Each arm port of a vacuum glove box needs a ring, welded into a 131.3 mm hole in the 8 mm front plate, over which the cuff of a stock 0.8 mm latex glove for 136 mm ports is turned back and held by two O-rings of 4 mm cord. A cover outside seals on the ring's end through an O-ring of 3.5 mm cord whose middle runs at about 131 mm diameter, and presses with up to 2.9 kN, from three latches at an estimated 520 N and 1.35 kN of air. Other fittings on the plate begin 77 mm from the port's axis, an arm must pass through, the part is wiped with 70% ethanol but never bleach, and 400 a year are wanted.

The glove fixes the outside at 136 mm, and the arm wants the widest bore that leaves room for a seal face. With a 127 mm bore the wall is 4.5 mm. After 0.5 mm chamfers, which keep the latex from being cut, the end keeps a flat 3.5 mm wide under the cover's O-ring.

It is turned from 304 hollow bar, since a solid blank would mostly become chips. It stays bare, as paint would wear under the cuff.

Two grooves, 6 mm wide and 1.5 deep, hold the cuff's O-rings. The latex dips into them and the cord follows, so the cuff cannot creep off. Lands of 5, 4 and 5 mm round the grooves make the length 26 mm. The cords pull the latex hard over the grooves' four outer edges. Left sharp, these may cut the cuff, so they are rounded by 0.3 mm in the same turning.

A 131 mm spigot, 8 mm long, fills the plate's hole and ends flush inside. The shoulder above it stops on the plate and takes the cover's push: 2900 N on about 990 mm² is 3 MPa, so load does not set the wall.

The model, in FreeCAD:

```python
"""Collar."""

import FreeCAD as App
import Part
from FreeCAD import Vector

WALL = 8
COLLAR_D, COLLAR_BORE, COLLAR_L, COLLAR_SPIGOT = 136, 127, 26, 131  # for box gloves of the stock 136 port size
CUFF_GROOVES = (8, 18)
CUFF_GROOVE_W = 6
CUFF_GROOVE_DEEP = 1.5
CUFF_GROOVE_ROUND = 0.3  # the cords pull the latex over the grooves' outer edges


def stack(steps, z=0):
    """Adds round steps (diameter, length), one on the other."""
    cylinders = []
    for d, length in steps:
        cylinders.append(Part.makeCylinder(d / 2, length, Vector(0, 0, z)))
        z += length
    return cylinders[0].multiFuse(cylinders[1:]).removeSplitter()


def rim(part, z, d):
    """The round edge of that diameter at that height."""
    return [e for e in part.Edges if isinstance(e.Curve, Part.Circle) and abs(e.Curve.Center.z - z) < 1e-4 and abs(2 * e.Curve.Radius - d) < 1e-4]


collar = stack([(COLLAR_SPIGOT, WALL), (COLLAR_D, COLLAR_L)], -WALL)
collar = collar.cut(Part.makeCylinder(COLLAR_BORE / 2, WALL + COLLAR_L, Vector(0, 0, -WALL)))
for z in CUFF_GROOVES:
    base = Vector(0, 0, z - CUFF_GROOVE_W / 2)
    groove = Part.makeCylinder(COLLAR_D / 2 + CUFF_GROOVE_DEEP, CUFF_GROOVE_W, base)
    groove = groove.cut(Part.makeCylinder(COLLAR_D / 2 - CUFF_GROOVE_DEEP, CUFF_GROOVE_W, base))
    collar = collar.cut(groove)
collar = collar.makeChamfer(0.5, rim(collar, COLLAR_L, COLLAR_D) + rim(collar, COLLAR_L, COLLAR_BORE) + rim(collar, -WALL, COLLAR_BORE))
groove_edges = []
for z in CUFF_GROOVES:
    groove_edges += rim(collar, z - CUFF_GROOVE_W / 2, COLLAR_D) + rim(collar, z + CUFF_GROOVE_W / 2, COLLAR_D)
collar = collar.makeFillet(CUFF_GROOVE_ROUND, groove_edges)

result = collar
Part.show(result)
```
